This head closes the left air cylinder of our bellows pump, guides its moving frame and stands on the drip tray. One tool must also serve the mirrored right head; 1,000 of each a year. Measure outward from the cylinder's end face, and from the axis.

- Cylinder: 128 mm bore, with an O-ring in a 132 mm rebate at its end; over those 132 mm, 0.3 MPa pushes with 4.1 kN. Four 8 mm tie rods at ±56, ±56 mm.
- Shaft: 19.9 mm, with a 24 mm bush and 28 mm seal. Its 120 mm plate stops at 6.1 mm with 2,650 N.
- Link rods: 11.9 mm, 83 mm above and below, in 18 mm bushes and guards.
- Yoke: upright, 186 × 25 mm, from 30.5 to 75.5 mm; cover at 69 mm.
- Rear: G1/4 air port; M8 switch at 33.5 mm, 20 mm up, shifting ±2 mm.
- Tray: M8 studs at 25 mm, ±52.5 mm across, 112 mm down.

Acid fumes outside. Keep it light.

Flange, yoke housing and feet in one light piece, 2,000 a year over both hands, suit a gravity die in A356. A fluoropolymer coat faces the fumes.

- **One die:** the casting is symmetrical, with an air boss on each side. Milling makes it left-handed, and the front boss stays undrilled.
- **Draft:** 1.5°, and the housing opens outward, so its core pulls straight out. The mouth of 202 × 48 mm, narrowed by ribs to 195 × 41 mm at the cover screws, clears the yoke.
- **Stop:** a recess of 122.5 mm lets the plate in. A pad round the bush takes the blow: 2,650 N / 694 mm² = 3.8 MPa. It stands 0.9 mm above the recess's floor, so air still gets behind a stopped plate.
- **Guides:** the bosses for shaft and link rods end at 22 mm, 8.5 mm short of the yoke.
- **Cylinder:** a spigot of 127.8 × 3.5 mm centres it.
- **Switch:** its slot is 8.5 mm wide and long enough for ±2 mm.
- **Feet:** 10 mm slots, open at the end, take the studs.

CAD program (build123d, mm):

```python
"""Left cylinder head: z runs outward from the cylinder's end face, y is up and the rear is at -x."""

from functools import cache
from math import radians, tan
from build123d import *

PLAY = 0.2
RUN = 0.1
EDGE = 0.5
M4 = 4
M4_DEPTH = 9
AXIS_H = 112
HEAD_W = 49
CYL_BORE = 128
CYL_L = 86.5
TIE_AT = 56
TIE_CLEAR = 9
COLLAR_W = 8
COLLAR_SPIGOT = 2.5
FOLDS = 9
FOLD_WALL = 1.5
FOLD_GAP = 1.7
BACKING_T = 5
END_T = 5.3
PLATE_T = 7
STROKE, OVERRUN = 21, 3  # between the switch points, and on to each stop
DRAFT, CAST_R, SPOT = 1.5, 2, 3  # spot: the counterbore for each tie rod's washer and first disc spring
FLANGE_T, FLANGE_HALF, FLANGE_RISE, FLANGE_KNEE = 13, 71, 5, 48
HOUSING_W, HOUSING_H, HOUSING_L, RIM = 64, 218, 69, 6.5
LEG_HALF, FOOT_IN, FOOT_OUT, FOOT_T, FOOT_L, FOOT_R = 45, 37, 70, 7.5, 35, 3
SLOT_W, SLOT_R, MOUNT_L, MOUNT_W = 10, 1, 288, 105  # for M8 bolts
PAD_D, SPIGOT_H, RECESS_D, RECESS = 40, 3.5, 122.5, 7  # stop pad, the cylinder's spigot and the room for the shaft plate
BOSS_W, BOSS_H, BOSS_TOP, LINK_BOSS_D = 34, 52, 22, 28
AIR_BOSS_D, AIR_BOSS_END, AIR_EDGE, AIR_FACE, AIR_OUT = 22, 72.5, 0.7, 71.5, 14.5
AIR_THREAD = 13.16
AIR_CORE = 11.8
AIR_DEPTH = 10
AIR_D = 10
AIR_AT = 50
WALL_FACE = 29.5
SPOT_D = 20
SWITCH_UP = 20
SWITCH_SET = 2
SWITCH_SLOT = 8.5
SWITCH_SPOT_D = 24
SWITCH_WALL, SWITCH_FLAT, SWITCH_FLAT_R = 25, 15, 10  # the inner nut's seat
BUSH_D = 24
BUSH_FLANGE = 2
SEAL_BORE = 28
SEAL_W = 4
RETAINER_SCREWS = 40
YOKE_AT = 163
LINK_BUSH_L = 10
LINK_AT, GUARD_D, GUARD_BORE = 83, 18, 13
GUARD_IN = 8
SCREW_IN, SCREW_UP, SCREW_RIB_D = 4.5, 42, 11
TRAVEL = STROKE / 2 + OVERRUN
CYL_AT = HEAD_W / 2 + COLLAR_W
FLANGE_AT = CYL_AT + CYL_L
FOLD_PITCH = 2 * (FOLD_GAP + FOLD_WALL)
FOLD_START = COLLAR_W + COLLAR_SPIGOT
ROOTS = [FOLD_START + FOLD_GAP / 2 + k * FOLD_PITCH for k in range(FOLDS + 1)]
FLOOR = ROOTS[-1] + FOLD_GAP / 2
BELLOWS_L = FLOOR + BACKING_T + END_T
PLATE_AT = HEAD_W / 2 + BELLOWS_L
PAD_AT = PLATE_AT + PLATE_T + TRAVEL - FLANGE_AT
SWITCH_AT = YOKE_AT - STROKE / 2 - FLANGE_AT
PARTING = FLANGE_T - EDGE
TAPER = 2 * (HOUSING_L - PARTING) * tan(radians(DRAFT))
RIM_W, RIM_H = HOUSING_W - TAPER, HOUSING_H - TAPER
SIDES = (1, -1)
TIES = [(a * TIE_AT, b * TIE_AT) for a in SIDES for b in SIDES]
LINKS = [(0, s * LINK_AT) for s in SIDES]
RETAINER_HOLES = [(0, s * RETAINER_SCREWS / 2) for s in SIDES]
COVER_HOLES = [(a * round(RIM_W / 2 - SCREW_IN), b * SCREW_UP) for a in SIDES for b in SIDES]
COVER_HOLES += [(0, s * round(RIM_H / 2 - SCREW_IN)) for s in SIDES]
CUT = Mode.SUBTRACT
UP = (Align.CENTER, Align.CENTER, Align.MIN)


def rod(d, z0, z1, at=((0, 0),), mode=Mode.ADD, on=Plane.XY):
    """A round boss, or a hole, from z0 to z1 at each place on a plane."""
    with Locations(on), Locations(*[(x, y, min(z0, z1)) for x, y in at]):
        Cylinder(d / 2, abs(z1 - z0), align=UP, mode=mode)


def bore(d, z0, z1, at=((0, 0),), on=Plane.XY):
    rod(d, z0, z1, at, CUT, on)


def rims(part, d, *heights):
    """The round edges of that diameter at those heights."""
    circles = part.edges().filter_by(GeomType.CIRCLE)
    return [e for e in circles if abs(2 * e.radius - d) < 0.001 and any(abs(e.arc_center.Z - z) < 0.001 for z in heights)]


def outlines(part, axis, *heights):
    """The outlines of the flat faces at those heights along an axis."""
    return [f.outer_wire() for h in heights for f in part.faces().filter_by(axis).filter_by_position(axis, h - 0.001, h + 0.001)]


def opening():
    """The mouth of the end housing, between the ribs for the cover screws."""
    with BuildSketch() as mouth:
        SlotOverall(RIM_H - 2 * RIM, RIM_W - 2 * RIM, rotation=90)
        with Locations(*COVER_HOLES):
            Circle(SCREW_RIB_D / 2, mode=CUT)
        edge = RIM_W / 2 - RIM
        fillet([v for v in mouth.vertices() if abs(abs(v.Y) - SCREW_UP) < SCREW_RIB_D and abs(v.X) > edge - 0.01 or 1 < abs(v.X) < SCREW_RIB_D], 2 * CAST_R)
    return mouth.sketch


@cache
def make_casting(stock=0):
    """Both cylinder heads come from this casting, which parts under the chamfer of the flange's outer face."""
    parting, floor, sole, instep = Plane.XY.offset(PARTING), Plane.XY.offset(FLANGE_T), -AXIS_H - 2, FOOT_T - AXIS_H
    with BuildPart() as room:
        extrude(Pos(Z=HOUSING_L) * -opening().face(), amount=HOUSING_L - FLANGE_T, taper=DRAFT)
        fillet(room.edges().group_by(Axis.Z)[0], CAST_R)
        extrude(Pos(Z=HOUSING_L) * opening().face(), amount=stock + 1)
    with BuildPart() as foot:
        with BuildSketch(parting):
            Polygon((FOOT_IN, sole), (FOOT_OUT, sole), (FOOT_OUT, instep), (FOOT_IN, instep), align=None)
        extrude(amount=FOOT_L - PARTING, taper=DRAFT)
        fillet(foot.edges().group_by(Axis.Z)[-1].filter_by(Axis.Y), FOOT_R)
        chamfer(foot.faces().sort_by(Axis.Y)[-1].edges().sort_by(Axis.Z)[1:], EDGE)
    with BuildSketch() as flange:
        Polygon((0, instep), (FOOT_IN, instep), (FOOT_IN, sole), (FOOT_OUT, sole), (FOOT_OUT, instep), (LEG_HALF, instep), (LEG_HALF, -FLANGE_HALF),
                (FLANGE_HALF, -FLANGE_HALF), (FLANGE_HALF, FLANGE_HALF), (FLANGE_KNEE, FLANGE_HALF), (HOUSING_W / 2, FLANGE_HALF + FLANGE_RISE),
                (0, FLANGE_HALF + FLANGE_RISE), align=None)
        fillet(flange.vertices().group_by(Axis.X)[-1], FLANGE_HALF - TIE_AT)
        fillet([v for v in flange.vertices() if round(v.X) in (LEG_HALF, FLANGE_KNEE)], CAST_R)
        mirror(about=Plane.YZ)
        SlotOverall(HOUSING_H, HOUSING_W, rotation=90)
    with BuildPart() as plate:
        extrude(Pos(Z=PARTING) * flange.face(), amount=PARTING + stock, taper=DRAFT)
    with BuildPart() as casting:
        rod(AIR_BOSS_D, -AIR_BOSS_END, AIR_BOSS_END, [(0, FLANGE_T)], on=Plane.YZ)
        chamfer(casting.edges().filter_by(GeomType.CIRCLE), AIR_EDGE)
        with BuildSketch(parting):
            Rectangle(2 * AIR_BOSS_END, 2 * AIR_BOSS_D)
        extrude(amount=AIR_BOSS_D, both=True, taper=DRAFT, mode=Mode.INTERSECT)
        add(plate.part.mirror(parting))
        extrude(Pos(Z=PARTING) * flange.face(), amount=EDGE, taper=45)
        with BuildSketch(parting):
            SlotOverall(HOUSING_H, HOUSING_W, rotation=90)
        extrude(amount=HOUSING_L - PARTING + stock, taper=DRAFT)
        with BuildSketch(Plane.XZ):  # coves between housing and flange
            with Locations((0, FLANGE_T + CAST_R / 2)):
                Rectangle(HOUSING_W + 2 * (CAST_R - RUN), CAST_R)
            with Locations(*[(s * (HOUSING_W / 2 + CAST_R - RUN), FLANGE_T + CAST_R) for s in SIDES]):
                Circle(CAST_R, mode=CUT)
        extrude(amount=FLANGE_HALF, both=True)
        add([foot.part, foot.part.mirror(Plane.YZ)])
        add(room.part, mode=CUT)
        with BuildSketch(floor):
            SlotOverall(BOSS_H, BOSS_W, rotation=90)
        extrude(amount=BOSS_TOP - FLANGE_T + stock, taper=DRAFT)
        fillet(casting.edges(Select.LAST).group_by(Axis.Z)[0], CAST_R)
        with BuildSketch(floor):
            with PolarLocations(LINK_AT, 2, 90):
                Circle(LINK_BOSS_D / 2)
                Rectangle(RIM_H / 2 - RIM - LINK_AT, LINK_BOSS_D, align=(Align.MIN, Align.CENTER))
        extrude(amount=BOSS_TOP - FLANGE_T, taper=DRAFT)
        with BuildSketch(Plane.XZ):
            top, spigot = -SPIGOT_H - stock, (CYL_BORE - PLAY) / 2
            Polygon((0, 0), (0, top), (spigot + stock, top), (spigot + 1.5 * stock, 0), align=None)
        revolve(axis=Axis.Z)
        with BuildSketch(Plane.XY.offset(RECESS)):
            Circle(RECESS_D / 2)
        extrude(amount=-2 * RECESS, taper=-2 * DRAFT, mode=CUT)
        fillet(rims(casting, RECESS_D, RECESS), CAST_R)
        with BuildSketch(Plane.XY.offset(RECESS)):
            Circle(PAD_D / 2)
        extrude(amount=PAD_AT - stock - RECESS, taper=45)
        with BuildSketch(Plane.XY.offset(BOSS_TOP + stock)):  # cored for the bush
            Circle(BUSH_D / 2 - 1.5)
        extrude(amount=-2 * BOSS_TOP, taper=DRAFT, mode=CUT)
    return casting.part


rear = -1

switch = Plane((rear * SWITCH_WALL, SWITCH_UP, SWITCH_AT), x_dir=(0, 0, 1), z_dir=(rear, 0, 0))
with BuildPart() as head:
    add(make_casting())
    split(bisect_by=Plane.ZX.offset(-AXIS_H))
    with BuildSketch(Plane.XZ.offset(AXIS_H)):
        for s in SIDES:
            SlotCenterPoint((s * MOUNT_W / 2, FOOT_L), (s * MOUNT_W / 2, MOUNT_L / 2 - FLANGE_AT), SLOT_W)
    extrude(amount=-FOOT_T, mode=CUT)
    fillet(head.edges(Select.LAST).filter_by(Axis.Y).group_by(Axis.Z)[-1], SLOT_R)
    chamfer(head.edges().filter_by(GeomType.ELLIPSE).filter_by_position(Axis.Y, -AXIS_H, FOOT_T - AXIS_H).group_by(SortBy.LENGTH)[-1], EDGE)  # round the slots' tops
    chamfer({edge for wire in outlines(head, Axis.Z, 0, HOUSING_L) + outlines(head, Axis.Y, -AXIS_H) for edge in wire.edges()}, EDGE)
    bore(TIE_CLEAR, 0, FLANGE_T, TIES)
    bore(SPOT_D, FLANGE_T - SPOT, FLANGE_T, TIES)
    bore(BUSH_D, 0, BOSS_TOP)
    bore(SEAL_BORE, BOSS_TOP - SEAL_W - BUSH_FLANGE, BOSS_TOP)
    bore(M4, BOSS_TOP - M4_DEPTH, BOSS_TOP, RETAINER_HOLES)
    bore(GUARD_BORE, 0, BOSS_TOP, LINKS)
    bore(GUARD_D, 0, GUARD_IN + LINK_BUSH_L, LINKS)
    chamfer(rims(head, GUARD_D, 0) + rims(head, SEAL_BORE, BOSS_TOP) + rims(head, CYL_BORE - PLAY, -SPIGOT_H), EDGE)
    bore(M4, HOUSING_L - M4_DEPTH, HOUSING_L, COVER_HOLES)
    bore(AIR_D, 0, AIR_OUT, [(rear * AIR_AT, 0)])
    bore(AIR_CORE, rear * (AIR_AT - AIR_CORE / 2), rear * AIR_FACE, [(0, AIR_OUT)], Plane.YZ)
    bore(AIR_THREAD, rear * (AIR_FACE - AIR_DEPTH), rear * AIR_FACE, [(0, AIR_OUT)], Plane.YZ)
    bore(2 * AIR_BOSS_D, rear * AIR_FACE, rear * (AIR_BOSS_END + 1), [(0, FLANGE_T)], Plane.YZ)
    with BuildSketch(Plane.XY.offset(BOSS_TOP)), Locations((rear * (SWITCH_WALL - SWITCH_FLAT_R), SWITCH_UP)):
        SlotCenterToCenter(SWITCH_FLAT, 2 * SWITCH_FLAT_R, rotation=90)
    extrude(amount=HOUSING_L, mode=CUT)
    with BuildSketch(switch):
        SlotCenterToCenter(2 * SWITCH_SET, SWITCH_SLOT)
    extrude(amount=RIM, mode=CUT)
    bore(SWITCH_SPOT_D, WALL_FACE - SWITCH_WALL, 2 * RIM, on=switch)

result = head.part
```
